Each watertight bay of a floating model has a hole in its keel, used for an air test and then to let out water. It is opened many times, and the hull is a plastic pipe whose thread would soon wear. Design the lining that stays in the pipe and takes the wear.

The pipe offers an M10 x 1 thread through 5.5 mm of wall, under a flat 18 mm across. The lining may not stand above the pipe's bore, or water stays behind.

The hole is shut by a stainless A4 screw, M6 x 12 with a 13.6 mm flange, on a bonded seal 6.7 x 11 x 1 mm. The lining must not turn when that screw does. Fresh water outside, 0.1 bar inside during the test. Four a year.

Stainless 316 resists the water and is far harder than the pipe, and hexagon bar gives the spanner its grip for free. The screw is stainless too, and dry the two threads can gall and seize, so the screw's thread is wiped clean and coated with anti-seize paste each time it goes in. Each bush is turned, threaded and parted from that bar.

The hexagon is 14 mm across flats, just more than the screw's flange, so the whole 11 mm seal lies on metal. Its corners measure 16.2 mm and stay inside the 18 mm flat. The head is 3.5 mm high.

The stub is 5.5 mm long and ends flush with the pipe's bore, so the bay drains to the last. A relief of 1.5 mm under the head lets the bush seat fully. It goes in once, wet with epoxy.

The M6 thread runs right through, 9 mm in all, and leaves 1.3 mm of metal to the root of the outer thread.

CAD program (CadQuery, mm):

```python
"""Port bush, drawn head up: z = 0 is the pipe's flat, and z points out of the hull, which is down in use. It is screwed into the pipe once, wet with epoxy. Its face is the seal's seat, and a spanner holds its hexagon while the port's screw is turned."""

import math
import cadquery as cq

HULL_WALL = 6
PORT_THREAD = 10
PORT_SPOT = 0.5
PORT_AF = 14
PORT_HEAD = 3.5
PORT_SCREW = 6
PITCH = {3: 0.5, 4: 0.7, 5: 0.8, 6: 1, 8: 1.25, 10: 1, 12: 1.5, 16: 1.5}

PORT_STUB = HULL_WALL - PORT_SPOT  # it ends flush with the pipe's bore, so the bay drains to the last

r, root, relief = PORT_THREAD / 2, PORT_THREAD / 2 - 0.7, 1.5 * PITCH[PORT_THREAD]

stub = (
    cq.Workplane("XZ")
    .polyline([
        (0, 0),
        (root, 0),
        (root, -relief),
        (r, -relief),
        (r, r - root - PORT_STUB),
        (root, -PORT_STUB),
        (0, -PORT_STUB),
    ])
    .close()
    .revolve(360, (0, 0, 0), (0, 1, 0))
)

bush = (
    cq.Workplane("XY")
    .polygon(6, PORT_AF / math.cos(math.pi / 6))
    .extrude(PORT_HEAD)
    .union(stub)
    .faces(">Z")
    .workplane(origin=(0, 0, PORT_HEAD))
    .hole(PORT_SCREW)
)

result = bush
```
